A sensor clamp must stay where it is left on its vertical rod and come free at a finger's press. This lever does both. Origin: rod axis and the clamp's top; the lever lies on the negative y side.

- The rod's surface is at y -5.
- It tips on a 2 mm steel pin at y -13, z -12, by 6 degrees.
- A spring, 5.4 mm inside, stands at y -44 on a floor at z -22 and pushes up. Free length 31 mm, rate 1.5 N/mm.
- The clamp's pocket is 15.6 mm wide and starts at y -56, both at its floor; upward it widens by 0.6 degrees a side.
- Sensors load the clamp with 3 N; hold at least twice that.
- Release with less than 20 N.
- 1,500 needed yearly, for wet benches.

The spring seats under the lever's roof at z 1 and is then 23 mm long. It pushes with 12 N at 31 mm from the pin. The shoe meets the rod at most 12.5 mm above the pin, and 8 mm from it. With a friction of 0.2 it presses with at least 12 × 31 / (12.5 + 0.2 × 8) = 26 N. Friction on both sides of the rod then holds about 10 N.

Tipping by 6 degrees shortens the spring by another 3.3 mm, to 17 N. A finger near the front end, 40 mm from the pin, needs 17 × 31 / 40 = 13 N. The shoe's top then backs off 1.3 mm. The lever's front edge swings out to y -56.2 and meets the pocket's wall there, which stops it at about 5.9 degrees; the rod is free well before.

Acetal slides on a steel pin without grease and moulds well. The lever is a hollow shell, 15 mm wide with walls of 2.35 mm, and a small peg centres the spring. Its front stands 4 mm above the clamp, so the finger finds it; toward the rod it slopes down to 0.5 mm. The 2.1 mm pivot hole is drilled after moulding.

CAD program (FreeCAD, mm):

```python
"""Clamp lever."""

import FreeCAD as App
import Part
from FreeCAD import Vector
from math import radians, tan

DRAFT = 0.6
STAND_D = 10
CLAMP_WALL = 2.2
ARM_HALF = 11
LEVER_HALF = 7.5
LEVER_Y = (-55, -STAND_D / 2)
LEVER_TOP = (4, 0.5)
LEVER_PIVOT = (-13, -12)
LEVER_PIN_D = 2
LEVER_SPRING_Y, LEVER_FLOOR = -44, -22
CLAMP_SPRING_OUTER = 7
FAR = 400


def lean(height, angle=DRAFT):
    return abs(height) * tan(radians(angle))


def both(half):
    return (-half, half)


def grown(span, by):
    return (span[0] - by, span[1] + by)


def block(xs, ys, zs):
    """A rectangle at zs[0], carried up to zs[1]; draft narrows it on the way."""
    less = lean(zs[1] - zs[0])
    top_xs, top_ys = grown(xs, -less), grown(ys, -less)
    # A wedge narrows along its own y, so its x, y, z are turned to y, z, x
    wedge = Part.makeWedge(ys[0], zs[0], xs[0], top_xs[0], top_ys[0],
                           ys[1], zs[1], xs[1], top_xs[1], top_ys[1])
    wedge.Placement = App.Placement(Vector(0, 0, 0), App.Rotation(Vector(1, 1, 1), 120))
    return wedge


def prism(points, span):
    """A polygon carried across span; its points are (y, z) and span is in x."""
    outline = Part.makePolygon([Vector(span[0], y, z) for y, z in [*points, points[0]]])
    return Part.Face(outline).extrude(Vector(span[1] - span[0], 0, 0))


def lever_rim():
    """The lever's lower edge in side view, from the front to the shoe."""
    y, z = LEVER_PIVOT
    return [(LEVER_Y[0], -4), (y - 10, -4), (y - 3.5, z - 3.5), (y + 3, z - 3.5), (y + 4, z + 4), (LEVER_Y[1], z + 4)]


def lever_room():
    room = block(both(LEVER_HALF - CLAMP_WALL), grown(LEVER_Y, -CLAMP_WALL), (LEVER_FLOOR, LEVER_TOP[0]))
    return room.common(prism([(LEVER_Y[0], -FAR), (LEVER_Y[1], -FAR), (LEVER_Y[1], LEVER_TOP[1] - 2.5), (LEVER_SPRING_Y + 5, 1), (LEVER_Y[0], 1)], both(FAR)))


def clamp_lever_blank():
    # The nominal size is at the shoe, 4 above the pivot
    more = lean(LEVER_PIVOT[1] + 4 - LEVER_FLOOR)
    lever = block(grown(both(LEVER_HALF), more), grown(LEVER_Y, more), (LEVER_FLOOR, LEVER_TOP[0]))
    lever = lever.common(prism([*lever_rim(), (LEVER_Y[1], LEVER_TOP[1]), (LEVER_SPRING_Y + 5, LEVER_TOP[0]), (LEVER_Y[0] + 2, LEVER_TOP[0]), (LEVER_Y[0], LEVER_TOP[0] - 1)], both(FAR)))
    lever = lever.cut(lever_room())
    radius = (CLAMP_SPRING_OUTER - 2.8) / 2
    boss = Part.makeCone(radius, radius - lean(4, 2), 4, Vector(0, LEVER_SPRING_Y, 1), Vector(0, 0, -1))
    return lever.fuse(boss).removeSplitter()


pin_hole = Part.makeCylinder((LEVER_PIN_D + 0.1) / 2, 2 * ARM_HALF, Vector(-ARM_HALF, *LEVER_PIVOT), Vector(1, 0, 0))

result = clamp_lever_blank().cut(pin_hole)
Part.show(result)
```
